On a glass box, a padlock's shackle passes through two eyes, one on the wall and one on the door. This is the wall's. Datum: the centre of its bore, whose axis is level. An upright brass sleeve, bore 1.8 mm and 16 long, is fixed to the wall; its axis is 2.6 mm to one side of the datum and its mouth 3.6 mm above. The eye goes in from below and is soldered. The shackle's bar is 2.4 mm thick and crosses 22 degrees off the bore's axis. It must thread through easily, yet any slack lets the locked door open. The door's eye begins 2.0 mm from the datum along the bore's axis. A pull on the door puts 20 N on the bore, in any level direction. 20,000 a year.

The sleeve asks for a round stem and the shackle for a ring; one bent wire gives both. It is 1.6 mm half-hard C260 brass, formed on a wire former and easy to solder.

Past the round wire, the slanting bar needs (2.4 + 1.6) / cos 22 - 1.6 = 2.7 mm. The loop's centreline radius of 2.6 gives a bore of 3.6, enough to thread the curved bow without much slack. The loop is 0.8 to each side of its plane, so 1.2 stays free before the door's eye.

The straight stem runs 19.6 mm up from the datum and fills the sleeve. At its mouth, 20 N x 3.6 mm gives 180 MPa in bending, and the 2.6 offset adds 65 MPa in torsion: together about 210, against a yield near 350. The wire wraps 296 degrees and stops 0.3 from the stem, a gap that solder can bridge, so the loop can't be pulled open.

CAD program (OpenSCAD, mm):

```openscad
// Wall eye. Z is up; the origin is on the stem's axis, and the bore's centre, the datum, is at x = 2.6.

$fn = 96;

EYE_WIRE = 1.6;
EYE_R = 2.6;
EYE_WRAP = 296;
SLEEVE_L = 16;
WALL_NECK = 3.6;
neck = WALL_NECK;

top = neck + SLEEVE_L;
eps = 0.01;

module stem() {
    translate([0, 0, -eps])
        cylinder(d = EYE_WIRE, h = top + eps);
}

module eye() {
    translate([EYE_R, 0, 0])
        rotate([90, 0, 0])
            rotate([0, 0, 180])
                rotate_extrude(angle = EYE_WRAP)
                    translate([EYE_R, 0])
                        circle(d = EYE_WIRE);
}

union() {
    stem();
    eye();
}
```
